The robot's cable harness rises through a fixed upright steel sleeve while the turret turns 180° each way around it. We need a guard at the sleeve's top, so that the twisting leads don't rub on its edge and grinding dust doesn't fall into the gap round it, where a shaft seal runs.

Take the sleeve's end face as zero. The sleeve has a 64 mm bore and is 66 mm across at its end. The turret surrounds it with a 74 mm bore, whose rim lies about 3.5 mm above zero and turns with the turret. The harness fills a circle of 58 mm and bends away to the side above the sleeve. The guard stays with the sleeve and must not touch the turret. It carries only the rub of the leads. We need 300 a year.

The guard has to hold on to the sleeve, line its mouth and roof the gap. One ring turned from 6061 tube does all three.

A 64.06 mm spigot, 8 mm long, presses into the 64 mm bore and needs no screws. That takes a bore to H7 over the sleeve's top 8 mm and a spigot to s6, which leave 0.02 to 0.07 mm of interference; with general tolerances of ±0.3 mm the ring could sit loose. The model doesn't carry either of these two tolerances yet. The ring's own bore is 60 mm, which leaves 1 mm all round the 58 mm harness. At the top it opens to 66 mm over 5 mm of height, so the leads leave over a slope instead of a square edge. The slope alone would meet the bore and the top face in sharp corners that turn by 31° and 59°, and leads that bend to the side would chafe on them. Both corners are therefore rounded to a 3 mm radius, which widens the mouth from 66 to 69.4 mm at the top face.

Above the sleeve's end, a 72 mm neck stands 1 mm clear of the turret's bore. At 5 mm height it widens to 82 mm. This brim covers the turret's rim by 4 mm all round and runs about 1.5 mm above it. Falling dust lands on the turret, and would have to travel inward under the brim to reach the seal.

The part in CadQuery (millimetres):

```python
"""Sleeve ring. Guards the harness at the top of the J1 sleeve."""

import cadquery as cq

J1_REDUCER_HOLLOW = 70
SLEEVE_WALL = 3

spigot, neck = J1_REDUCER_HOLLOW - 2 * SLEEVE_WALL + 0.06, J1_REDUCER_HOLLOW + 2
# (diameter, z)
profile = [(61, -8), (spigot - 1, -8), (spigot, -7), (spigot, 0), (neck, 0), (neck, 5), (82, 5), (82, 12), (79, 14), (66, 14), (60, 9), (60, -7)]

guard = (
    cq.Workplane("XZ")
    .polyline([(d / 2, z) for d, z in profile])
    .close()
    .revolve(360, (0, 0, 0), (0, 1, 0))
)
# the leads bend over both ends of the mouth's slope
guard = (
    guard.edges("%CIRCLE")
    .filter(lambda e: e.Center().z > 8 and e.radius() < 34)
    .fillet(3)
)

result = guard
```
